- Floor plate inside each of the four legs of a 3,000 kg strip roll former.
- Datum: centre of the leg at floor level, x outward, y along the machine.
- It is welded into a folded 6 mm channel that reaches the floor and is open toward -x. The channel's inner faces lie at x = 49 and y = ±324, with inside bends of radius 8.
- A 6 mm back sheet stands on the plate from x = -55 to -49. Toward each end it has a tool window from y = 145 to 315, open down to the plate.
- Each leg's M20 levelling screw stands at x = 15, y = 270 or -270. M20 floor anchors pass at x = 15, y = ±190.
- On an uneven floor two of the machine's four screws may carry everything: 3,000 x 9.81 / 2 = 14.7 kN each.
- Dusty shed, 5 to 40 °C. 160 a year.

The plate has to pass 14.7 kN from one screw into a thin folded leg. The tool window leaves its back edge free just there, and the channel's long side, 34 mm from the screw, can't hold the plate alone: 14.7 kN x 34 mm = 500 N m would bend a 100 mm width of its 6 mm sheet at about 830 MPa. So I count on the channel's end wall, 54 mm from the screw, and on the long side and back sheet together where the window ends, 125 mm the other way. As a beam between them the plate takes 14.7 kN x 54 x 125 / 179 = 554 N m. Through the screw's hole it is 84 mm wide and 20 mm thick, so this is 99 MPa, which mild steel S235 bears easily. The weld must therefore run along the end walls as well as the long side.

The 20 mm also gives the levelling screw one diameter of thread. A thread at each end lets one plate fit all legs. The anchor holes are plain, 22 mm, for M20.

The outline is 648 x 104 mm and fills the channel from its inner faces to the back sheet's outer face. The two corners in the bends have a radius of 10, to clear the channel's 8. A laser cuts the flat shape, and the levelling holes are then drilled and tapped.

The part in build123d (millimetres):

```python
"""Leg sole."""

from build123d import *

BED_W = 520
BEAM_W = 110
BEAM_X = (BED_W - BEAM_W) / 2
LEG_L, LEG_T, LEG_BEND = 660, 6, 8
SOLE_T = 20
FOOT_X = 220
LEVEL_Y = 270
ANCHOR_Y = 190
ANCHOR_D = 22
LEVEL_SCREW = 20
RIGHT = (1, 0, 0)
UP = (0, 0, 1)
DOWN = (0, 0, -1)
LOW = (Align.CENTER, Align.CENTER, Align.MIN)
CUT = Mode.SUBTRACT
SIDES = (1, -1)


def facing(at, way=UP, x=None):
    """A place whose z axis points along way."""
    return Plane(origin=at, z_dir=way, x_dir=x or (DOWN if way[0] else RIGHT)).location


def boss(d, length, *points, way=UP, mode=Mode.ADD):
    with Locations(*[facing(p, way) for p in points or [(0, 0, 0)]]):
        Cylinder(d / 2, length, align=LOW, mode=mode)


def drill(d, depth, *points, way=UP):
    boss(d, depth, *points, way=way, mode=CUT)


def outline(points, plane=Plane.XY):
    """A closed sketch; a third number rounds that corner."""
    with BuildSketch(plane) as sketch:
        with BuildLine():
            Polyline(*[p[:2] for p in points], close=True)
        make_face()
        for u, v, radius in (p for p in points if len(p) == 3):
            fillet(sketch.vertices().sort_by_distance((u, v, 0))[0], radius)
    return sketch.sketch


def prism(points, plane, length, mode=Mode.ADD):
    extrude(outline(points, plane), length, dir=plane.z_dir, mode=mode)


def sole_holes(y):
    return [(FOOT_X - BEAM_X, s * y, SOLE_T) for s in SIDES]


x0, x1, y = -BEAM_W / 2, BEAM_W / 2 - LEG_T, LEG_L / 2 - LEG_T
with BuildPart() as sole:
    prism([(x0, -y), (x1, -y, LEG_BEND + 2), (x1, y, LEG_BEND + 2), (x0, y)], Plane.XY, SOLE_T)
    drill(ANCHOR_D, SOLE_T, *sole_holes(ANCHOR_Y), way=DOWN)
    drill(LEVEL_SCREW, SOLE_T, *sole_holes(LEVEL_Y), way=DOWN)

result = sole.part
```
